Design the tray from which a drone's battery hangs. Measure x from the body's centre plane and y aft from the wing's leading edge.

The tray is slid in from behind and bonded on two ledges. Their inner edges are at x ±40, the side guides at ±48.3, the front stop at y -304, and the shell ends at y -24. The pack is 68 wide, weighs 1.7 kg and lies against the underside from y -368 to -154. Two straps, 20 x 1.5, go round it and over the tray at y -272 and -176; they stay on the tray when the pack comes out. Also glued underneath are a power plug, 27 wide, at x 0 from y -62 to -34, and a 20 x 24 sensor centred on x 28, y -50.

In the hardest landing the pack pulls down with 170 N (1.7 kg at 100 m/s²). Keep it light. We build 24 a year.

The load hangs from a flat piece held along both sides, so a sheet is enough. Plywood 3 mm thick is light and takes glue on both the ledges and the plug. It is laser-cut.

The outline is 96 x 272 mm, which leaves 0.3 mm to each guide. Four slots, 25 x 4 mm, pass the straps. They stand at x ±34.75, just outside the pack, and end about 3 mm short of the ledges. The 170 N therefore enters close to the supports and bends the sheet little.

The middle carries almost nothing, so two windows, 52 x 68 and 52 x 90 mm, take weight out of it. The second ends at y -71, which leaves solid ply for the plug and the sensor. Window corners have an 8 mm radius so that no crack starts there.

CAD program (FreeCAD, mm):

```python
"""Battery tray."""

import FreeCAD as App
import Part
from FreeCAD import Vector

PLY = 3
BATTERY = (68, 214, 68)
STRAP = (20, 1.5)
STRAP_Y = (-272, -176)
TRAY_Y = (-304, -32)
TRAY_WIDTH = 96


def rounded_plate(y, width, length, radius):
    """A plate centred on (0, y), with rounded corners."""
    plate = Part.makeBox(width, length, PLY, Vector(-width / 2, y - length / 2, 0))
    corners = [e for e in plate.Edges if e.BoundBox.ZLength > PLY / 2]
    return plate.makeFillet(radius, corners)


def slot(x, y, length, width):
    """A round-ended slot along y, centred on (x, y)."""
    r = width / 2
    h = length / 2 - r
    a, b = Vector(x + r, y - h, 0), Vector(x + r, y + h, 0)
    c, d = Vector(x - r, y + h, 0), Vector(x - r, y - h, 0)
    wire = Part.Wire([
        Part.LineSegment(a, b).toShape(),
        Part.Arc(b, Vector(x, y + h + r, 0), c).toShape(),
        Part.LineSegment(c, d).toShape(),
        Part.Arc(d, Vector(x, y - h - r, 0), a).toShape(),
    ])
    return Part.Face(wire).extrude(Vector(0, 0, PLY))


tray = rounded_plate(sum(TRAY_Y) / 2, TRAY_WIDTH, TRAY_Y[1] - TRAY_Y[0], 3)

openings = []
for y in STRAP_Y:  # the straps stay on the tray; the battery slides forward through them
    for side in (-1, 1):
        openings.append(slot(side * (BATTERY[0] + STRAP[1]) / 2, y, STRAP[0] + 5, 4))
for y, long in ((sum(STRAP_Y) / 2, 68), (STRAP_Y[1] + 60, 90)):
    openings.append(rounded_plate(y, 52, long, 8))

result = tray.cut(openings)
Part.show(result)
```
